- Leads wrist cables through the middle of a hollow reducer and keeps its grease off them. It turns with the output, ±200° at up to 400°/s.
- Datum: the floor of the recess, 60 mm wide and 4 mm deep, in the front of the aluminium output flange; distances run backward from it.
- The flange has a 32 H7 bore, 13 mm long. The pipe is fitted from the front, stays tight without other fixing, and must hold up to 50 °C above fitting temperature.
- The reducer's bore is 36 mm, from 19 to 63 mm. The pulley behind it has a 34 mm bore, to 67 mm.
- A lip seal for a 32 mm shaft runs on the pipe from 76 to 83 mm.
- Behind the seal is a 38 mm hole, open to beyond 110 mm.
- A 42 mm hole begins 1 mm in front of the datum.
- The cables need a 26 mm passage with no sharp edge.
- One per robot, 800 a year.

The lip seal needs a smooth steel track, so the pipe is C45, turned from hollow bar and ground where the seal runs and where it is pressed in.

The seat is 32.07 h6, which gives 0.029 to 0.070 mm of interference in the H7 bore. Aluminium grows away from steel by about 12×10⁻⁶ × 32 × 50 = 0.019 mm, so about 0.01 mm is still left when warm, even at the loosest fit.

The rest of the outside is 31.9 mm. It slides freely through the flange from the front, and only the last stretch has to be pressed. A 37 mm collar, 3 mm thick, stops it on the flange and clears the 42 mm hole.

The bore is 27 mm, which leaves a wall of 2.45 mm. The pipe ends 94 mm behind the recess floor, 11 mm past the seal. The bore is chamfered 2 mm in front and 1 mm behind, so that the twisting cables meet no corner.

The model, in CadQuery:

```python
"""J4 pipe. Z points forward along its axis, and the brief's datum lies at z = 174."""

import cadquery as cq

J4_REAR_SEAL = (32, 42, 7)
SPINDLE_BACK = 178
J4_PIPE_PRESS = 0.07  # of the steel J4 pipe, h6, in the H7 bore of its aluminium flange

J4_PIPE_R = J4_REAR_SEAL[0] / 2
J4_PIPE_COLLAR = SPINDLE_BACK - 4

# Half section (r, z), with its chamfers drawn in
profile = [
    (13.5, 80 + 1),
    (13.5 + 1, 80),
    (J4_PIPE_R - 0.05 - 1, 80),
    (J4_PIPE_R - 0.05, 80 + 1),
    (J4_PIPE_R - 0.05, 159),
    (J4_PIPE_R + J4_PIPE_PRESS / 2, 160),
    (J4_PIPE_R + J4_PIPE_PRESS / 2, J4_PIPE_COLLAR),
    (18.5, J4_PIPE_COLLAR),
    (18.5, J4_PIPE_COLLAR + 3 - 0.5),
    (18.5 - 0.5, J4_PIPE_COLLAR + 3),
    (13.5 + 2, J4_PIPE_COLLAR + 3),
    (13.5, J4_PIPE_COLLAR + 3 - 2),
]

result = cq.Workplane("XZ").polyline(profile).close().revolve(360, (0, 0), (0, 1))
```
